- With this finger lever the operator of a pipetting robot shifts the pipette by half a well pitch.
- Datum: the axis of an eccentric's shaft, at the arm's outer face.
- Shaft: 7.97 mm across, standing out 6.8 mm, with a 2.5 mm cross hole 4.3 mm out, which lies level in the middle position. The lever turns it 90° to either side of the middle, where it points straight down.
- Two sprung balls, 2.5 mm across, stand out of the arm 8.5 mm above and below the axis. They press with 4 to 10 N each and must mark the middle and both ends.
- The arm's lower edge is 31 mm below the axis.
- Finger force: up to 13 N, 24 mm from the axis.
- Splashed; wiped with soap or 70% alcohol; 5 to 40 °C.
- 400 a year.

Three positions 90° apart and two opposite balls lead to four dimples on a circle of 8.5 mm radius, so both balls drop in at every position. The dimples are 2 mm wide, and the 2.5 mm balls seat on their rims. A 22 mm hub leaves 1.5 mm of material outside them.

The finger piece is 10 mm wide and ends 29 mm from the axis, just inside the arm's lower edge. Its back is cut away by 2.5 mm, while the hub runs 0.3 mm off the arm.

The shaft enters a blind 8 mm bore, 7 mm deep, so the outer face stays closed and wipes clean. A steel pin driven in across the hub carries the torque: 13 x 24 = 312 N mm. Its two ends, 4 mm long in the plastic, act about 12 mm apart, so each presses with 26 N on 10 mm², or 2.6 MPa. That is light for acetal, which also slides well over the balls and stands alcohol.

I mill it from bar; 400 a year don't pay for a mould.

The part in build123d (millimetres):

```python
"""Row lever, pointing down (-Z) in its middle position. The shaft's axis is the X axis; the arm's outer face is at x = -31, and the lever stands off it towards -X."""

from build123d import *

LEVER_X = (-40, -31.3)
LEVER_L = 29
LEVER_BEVEL = 1
HUB_D = 22
JOURNAL_D = 8
CROSS_PIN_X = -35.3
DETENT_R = 8.5
DETENT_D = 2
CROSS_PIN = 2.5
SOFT_PRESS = 0.03
AFT = (0, 1, 0)
CUT = Mode.SUBTRACT
BELOW = (Align.CENTER, Align.CENTER, Align.MAX)


def facing(way, *points):
    """Places at the points, each with its z along the way."""
    return [Plane(point, z_dir=way).location for point in points]


def about(middle, size):
    return middle - size / 2, middle + size / 2


def block(x, y, z, mode=Mode.ADD):
    with Locations((min(x), min(y), min(z))):
        Box(*(abs(b - a) for a, b in (x, y, z)), align=Align.MIN, mode=mode)


def outline(*corners):
    """A face through corners (u, v) or (u, v, radius)."""
    with BuildSketch(mode=Mode.PRIVATE) as sketch:
        points = [corner[:2] for corner in corners]
        clockwise = Face(Wire.make_polygon(points)).normal_at().Z < 0
        Polygon(points[::-1] if clockwise else points, align=None)
        for u, v, radius in (corner for corner in corners if len(corner) == 3):
            fillet(sketch.vertices().sort_by_distance((u, v, 0))[0], radius)
    return sketch.sketch


def panel(u, v, radius):
    return outline((u[0], v[0], radius), (u[1], v[0], radius), (u[1], v[1], radius), (u[0], v[1], radius))


def drilled(places, d, depth):
    with Locations(*places):
        Cylinder(d / 2, depth, align=BELOW, mode=CUT)


def rim(shape, axis=Axis.Z, end=-1):
    return shape.edges().group_by(axis)[end]


with BuildPart() as lever:
    with BuildSketch(Plane.YZ.offset(LEVER_X[0])) as side:
        Circle(HUB_D / 2)
        add(panel(about(0, 10), (-LEVER_L, 0), 3))
        fillet([v for v in side.vertices() if -HUB_D / 2 < v.Y < -1], 5)
    extrude(amount=LEVER_X[1] - LEVER_X[0])
    chamfer(rim(lever, Axis.X, 0), LEVER_BEVEL)
    block((LEVER_X[1] - 2.5, 0), about(0, HUB_D), (-LEVER_L, -HUB_D / 2 - 1), CUT)
    with Locations(Plane.YZ.offset(LEVER_X[1])):
        drilled([Pos()], JOURNAL_D, 7)
        with PolarLocations(DETENT_R, 4):
            drilled([Pos()], DETENT_D, 1)
    drilled(facing(AFT, (CROSS_PIN_X, HUB_D / 2, 0)), CROSS_PIN - SOFT_PRESS, HUB_D - 2.5)

result = lever.part
```
